Please design the closure for the free end of a gauge's pressure tube. It also passes the tube's movement on to a link.

The tube is flat-oval bronze, 14 × 3 mm outside with 1.45 mm corner radii. Its end is cut square and straight, and is soldered with tin-silver, which wants about 0.1 mm of gap. The link swings on a rivet with a 2 mm shank. The rivet's seat faces forward, 9.5 mm in front of the tube's middle plane, and its axis crosses the line of the tube's centre 5.7 mm beyond the tube's end.

Inside is water up to 150 °C, or air, at up to 1.25 MPa, which pushes on the closure with 52 N. The link pulls with only about 0.1 N. The joint must be tight for life. We make 200,000 gauges a year, with one of these in each.

Closing the tube and holding the rivet can be one piece of 0.5 mm brass strip, drawn and bent in a press. Brass C260 draws well and takes solder.

A cup of 3.2 × 14.2 mm inside surrounds the tube's end, with 0.1 mm a side for solder. It laps the tube by 2.9 mm; the outer 1.1 mm flares and guides the tube in. The straight part alone gives about 31 × 1.4 = 43 mm² of seam, so 52 N loads the solder with about 1.2 MPa. That is little when cold, but tin-silver melts at 221 °C and creeps at 150 °C. Whether the seam stays tight for life is still open: soldered tubes must be held at 150 °C and 1.25 MPa in a long test. If the seam creeps, a deeper cup will lower its load. The tube lands on the 1 mm radius round the cup's floor, which sets its depth without a separate stop.

At the front the strip, 6 mm wide, bends down into a lug. Its face stands at the rivet's seat, and a 2.1 mm eye takes the shank.

The model, in OpenSCAD:

```openscad
// End piece. A strip with a drawn cup that laps the tube's tip all round and seats it on its corner radius; the end is bent to a lug.
// Z = 0 is the cup's outer floor, 1.06 mm beyond the tube's end, so the rivet's 5.7 mm is 4.6 here. +Z points into the tube, +Y to the front.

$fn = 96;

SOLDER_GAP = 0.1;
RIVET_GAP = 0.1;
TUBE_R = 36;
TUBE_DEPTH = 3;
TUBE_WIDTH = 14;
TUBE_EDGE_R = 1.45;
TUBE_W = 16.5;
CAP_T = 0.5;
CAP_H = 4;
CAP_FLOOR_R = 1;
CAP_R = 0.6;
LUG_WIDTH = 6;
LUG_L = 4.6;
LUG_HEEL = 8.5;
LINK_W = 26;
STUD_D = 2;
TUBE_SEAT = [TUBE_DEPTH + 2 * SOLDER_GAP, TUBE_WIDTH + 2 * SOLDER_GAP, TUBE_EDGE_R + SOLDER_GAP];
eps = 0.01;

// Outline of the tube's seat at height z, with corner radius r about the seat's corner centres.
function seat_ring(r, z) =
    let (x = TUBE_SEAT[0] / 2 - TUBE_SEAT[2], y = TUBE_SEAT[1] / 2 - TUBE_SEAT[2])
    [for (q = [0:3], a = [0 : 360 / $fn : 90])
        [(q == 0 || q == 3 ? x : -x) + r * cos(90 * q + a),
         (q < 2 ? y : -y) + r * sin(90 * q + a),
         z]];

// The cup's hollow: a rounded floor, straight walls and a flared mouth.
module pocket(r, floor_z, top, floor_r, mouth_r) {
    profile = concat(
        [for (a = [0 : 360 / $fn : 90])
            [r - floor_r + floor_r * sin(a), floor_z + floor_r - floor_r * cos(a)]],
        [for (a = [0 : 360 / $fn : 90])
            [r + mouth_r - mouth_r * cos(a), top - mouth_r + mouth_r * sin(a)]],
        [[r + mouth_r, top + eps]]
    );
    rings = [for (p = profile) seat_ring(p[0], p[1])];
    n = len(rings[0]);
    last = len(rings) - 1;
    polyhedron(
        points = [for (ring = rings) each ring],
        faces = concat(
            [[for (i = [0 : n - 1]) i]],
            [for (k = [0 : last - 1], i = [0 : n - 1])
                let (j = (i + 1) % n)
                [k * n + i, (k + 1) * n + i, (k + 1) * n + j]],
            [for (k = [0 : last - 1], i = [0 : n - 1])
                let (j = (i + 1) % n)
                [k * n + i, (k + 1) * n + j, k * n + j]],
            [[for (i = [n - 1 : -1 : 0]) last * n + i]]
        ),
        convexity = 4
    );
}

// All that lies under the end piece's inner face (wall = 0) or its outer face (wall = CAP_T).
module cap_form(wall) {
    top = CAP_H - wall;
    floor_z = CAP_T - wall;
    front = LINK_W - TUBE_W - wall;
    bend_r = CAP_R + CAP_T - wall;
    difference() {
        rotate([90, 0, 90])
            linear_extrude(TUBE_R, center = true)
                hull() {
                    translate([front - TUBE_R, top - TUBE_R]) {
                        square([TUBE_R, TUBE_R - bend_r]);
                        square([TUBE_R - bend_r, TUBE_R]);
                    }
                    translate([front - bend_r, top - bend_r]) circle(bend_r);
                }
        pocket(TUBE_SEAT[2] + wall, floor_z, top, CAP_FLOOR_R + wall, bend_r);
    }
}

// The strip's outline, with the rivet's hole in the lug.
module strip() {
    translate([0, LINK_W - TUBE_W + eps, 0])
        rotate([90, 0, 0])
            linear_extrude(LINK_W - TUBE_W + LUG_HEEL + eps)
                difference() {
                    hull()
                        for (z = [-LUG_L, LUG_L])
                            translate([0, z]) circle(d = LUG_WIDTH);
                    translate([0, -LUG_L]) circle((STUD_D + RIVET_GAP) / 2);
                }
}

difference() {
    intersection() {
        strip();
        cap_form(0);
    }
    cap_form(CAP_T);
}
```
